At the elbow of a 10 kg robot arm, this hollow knuckle joins the elbow joint's output to the forearm, whose axis crosses the joint's axis at a right angle. With the joint's output face as z = 0, a spigot of 106 mm diameter and 14 mm length enters on the joint's axis; the forearm's spigot, 77 x 20 mm, enters at z = 64.1 from a face 76 mm out. Radial countersunk M4 screws, 6.25 mm from each face, hold them: eight in the first, twelve in the second, with two of each ring 4° off the even pitch. Rubber bands 12 mm wide cover the rings on diameters of 118 and 88. A 118 mm lid with four M3 screws on a 92 mm circle closes the far end, where fitters thread wires with 12 mm plugs. The joint gives up to 150 N m; 100 a year, dusty hall.

Two crossing tubes with a hollow between them are costly to mill from solid, and 100 a year don't pay for a die. I have the housing sand-cast in A356, then milled and painted.

The barrel is 118 mm across with a 4.5 mm wall, and the neck 88 mm. A 3 mm blend joins them. Only the sockets, faces and holes are machined. Behind each socket the cast bore is 3 mm smaller, which leaves metal to clean up.

The forearm's ring takes the bending. At 150 N m the most loaded of its twelve screws sees 2 x 150 / (12 x 0.0385 m) = 650 N, about 74 MPa in an M4.

The neck's edge starts 20 mm above the joint's face, so the 12 mm band has room below it. The barrel is 124 mm long. Its far end has a 9 mm thick rim for the lid's threads, around an 80 mm opening for reaching the wires.

CAD program (FreeCAD, mm):

```python
"""Elbow housing."""

import FreeCAD as App
import Part
from FreeCAD import Vector

WRIST_OFFSET = 163.9


class JointSize:
    """One size of joint. Its z runs from the face of the driven link to the cap, its x along the neck."""
    neck_d = property(lambda s: s.d - 2)

    def __init__(self, d, wall, neck_z, neck_length, spigot_d, spigot_length, band_width, ring_screw, screws):
        self.d = d
        self.wall = wall
        self.neck_z = neck_z
        self.neck_length = neck_length
        self.spigot_d = spigot_d
        self.spigot_length = spigot_length
        self.band_width = band_width
        self.ring_screw = ring_screw
        self.screws = screws


LARGE = JointSize(d=150, wall=5, neck_z=84.3, neck_length=91, spigot_d=134, spigot_length=14, band_width=12, ring_screw=4, screws=10)
MEDIUM = JointSize(d=120, wall=4.5, neck_z=63, neck_length=76, spigot_d=106, spigot_length=14, band_width=12, ring_screw=4, screws=8)
SMALL = JointSize(d=90, wall=4, neck_z=57.7, neck_length=58, spigot_d=77, spigot_length=11, band_width=10, ring_screw=3, screws=6)
FORE_ROOT = JointSize(d=SMALL.d, wall=SMALL.wall, neck_z=SMALL.neck_z, neck_length=SMALL.neck_length, spigot_d=SMALL.spigot_d,
                      spigot_length=20, band_width=12, ring_screw=4, screws=12)  # the forearm's socket bears the elbow's moment
CLOCKING = 4  # degrees that two screws of each ring stand off the even pitch, so that a spigot goes in one way only
LEAD_IN = 0.5
CAST_STOCK = 1.5
UPPER_SIDE = LARGE.neck_length + LARGE.neck_z
FORE_SIDE = WRIST_OFFSET - SMALL.neck_length - SMALL.neck_z
ELBOW_NECK_Z = UPPER_SIDE - MEDIUM.neck_z - FORE_SIDE
ELBOW_NECK_LENGTH = 76
ELBOW_HEIGHT = 124
ELBOW_LID_CIRCLE = 92
CLEARANCE = {2.5: 2.9, 3: 3.4, 4: 4.5, 5: 5.5, 6: 6.6, 8: 9, 10: 11, 12: 13.5}
SINK = 2.24  # ISO 10642: head across, over the thread's diameter
FLIP = App.Placement(Vector(0, 0, 0), App.Rotation(Vector(1, 0, 0), 180))


def clearance(places, size, depth):
    """Through holes for countersunk screws; each place's z points out of the metal."""
    d, sink, clear = CLEARANCE[size], round(SINK * size + 0.1, 1), 0.3
    cutter = turned((0, clear), (sink + 2 * clear, clear), (d, (d - sink) / 2), (d, -depth), (0, -depth))
    return [cutter.transformed(place.toMatrix()) for place in places]


def turned(*corners):
    """A round piece, from the corners (diameter, z) of its half section."""
    points = [Vector(d / 2, 0, z) for d, z in corners]
    section = Part.Face(Part.makePolygon(points + points[:1]))
    return section.revolve(Vector(0, 0, 0), Vector(0, 0, 1), 360)


def radial(angles, d, z=0):
    """Places on a cylinder, each with its z outward."""
    outward = App.Placement(Vector(d / 2, 0, z), App.Rotation(Vector(0, 1, 0), 90))
    return [App.Placement(Vector(0, 0, 0), App.Rotation(Vector(0, 0, 1), angle)) * outward for angle in angles]


def ring_screws(s):
    """The radial screws of a socket whose face is z = 0."""
    first, *others, last = [(k + 0.5) * 360 / s.screws for k in range(s.screws)]
    return radial([first - CLOCKING, *others, last + CLOCKING], s.neck_d, -s.band_width / 2 - 0.25)


def socket_holes(s, face):
    places = [face * place for place in ring_screws(s)]
    return clearance(places, s.ring_screw, (s.neck_d - s.spigot_d) / 2 + 0.5)


def socket_seat(s, face):
    """The machined seat of a spigot, with its lead-in."""
    depth = s.spigot_length + 0.5
    seat = turned((0, 0), (s.spigot_d + 2 * LEAD_IN, 0), (s.spigot_d, -LEAD_IN), (s.spigot_d, -depth), (0, -depth))
    return seat.transformed(face.toMatrix())


def tee(d, bottom, top, neck_d, neck_z, neck_length, blend=3):
    """A barrel with a neck along x, blended where they meet."""
    barrel = Part.makeCylinder(d / 2, top - bottom, Vector(0, 0, bottom))
    barrel.rotate(Vector(0, 0, 0), Vector(0, 0, 1), 180)
    neck = Part.makeCylinder(neck_d / 2, neck_length, Vector(0, 0, neck_z), Vector(1, 0, 0))
    body = barrel.fuse(neck).removeSplitter()
    return body.makeFillet(blend, [e for e in body.Edges if not isinstance(e.Curve, (Part.Line, Part.Circle))])


ELBOW_NECK = App.Placement(Vector(ELBOW_NECK_LENGTH, 0, ELBOW_NECK_Z), App.Rotation(Vector(0, 1, 0), 90))
ELBOW_MOUTH = 80


def elbow_room(past):
    """The hollow of the elbow housing, running out through its three mouths by past."""
    throat, inside = MEDIUM.spigot_d - 2 * CAST_STOCK, MEDIUM.neck_d - 2 * MEDIUM.wall
    room = turned((0, -past), (throat, -past), (throat, MEDIUM.spigot_length + 2), (inside, MEDIUM.spigot_length + 8),
                  (inside, ELBOW_HEIGHT - 9 - 3), (inside - 2 * 3, ELBOW_HEIGHT - 9),
                  (ELBOW_MOUTH, ELBOW_HEIGHT - 9), (ELBOW_MOUTH, ELBOW_HEIGHT + past), (0, ELBOW_HEIGHT + past))
    neck = Part.makeCylinder(FORE_ROOT.spigot_d / 2 - CAST_STOCK, ELBOW_NECK_LENGTH + past, Vector(0, 0, ELBOW_NECK_Z), Vector(1, 0, 0))
    return room.fuse(neck).removeSplitter()


def lid_screws(size, depth):
    """Through holes for the lid's screws, from the top of the housing."""
    holes = []
    for k in range(4):
        hole = Part.makeCylinder(size / 2, depth + 2, Vector(ELBOW_LID_CIRCLE / 2, 0, ELBOW_HEIGHT - depth - 1))
        hole.rotate(Vector(0, 0, 0), Vector(0, 0, 1), 45 + 90 * k)
        holes.append(hole)
    return holes


def make_elbow_housing():
    housing = tee(MEDIUM.neck_d, 0, ELBOW_HEIGHT, FORE_ROOT.neck_d, ELBOW_NECK_Z, ELBOW_NECK_LENGTH)
    housing = housing.cut(elbow_room(1))
    housing = housing.cut(socket_seat(MEDIUM, FLIP))
    housing = housing.cut(socket_seat(FORE_ROOT, ELBOW_NECK))
    housing = housing.cut(socket_holes(MEDIUM, FLIP) + socket_holes(FORE_ROOT, ELBOW_NECK) + lid_screws(3, 9))
    return housing.removeSplitter()


result = make_elbow_housing()
Part.show(result)
```
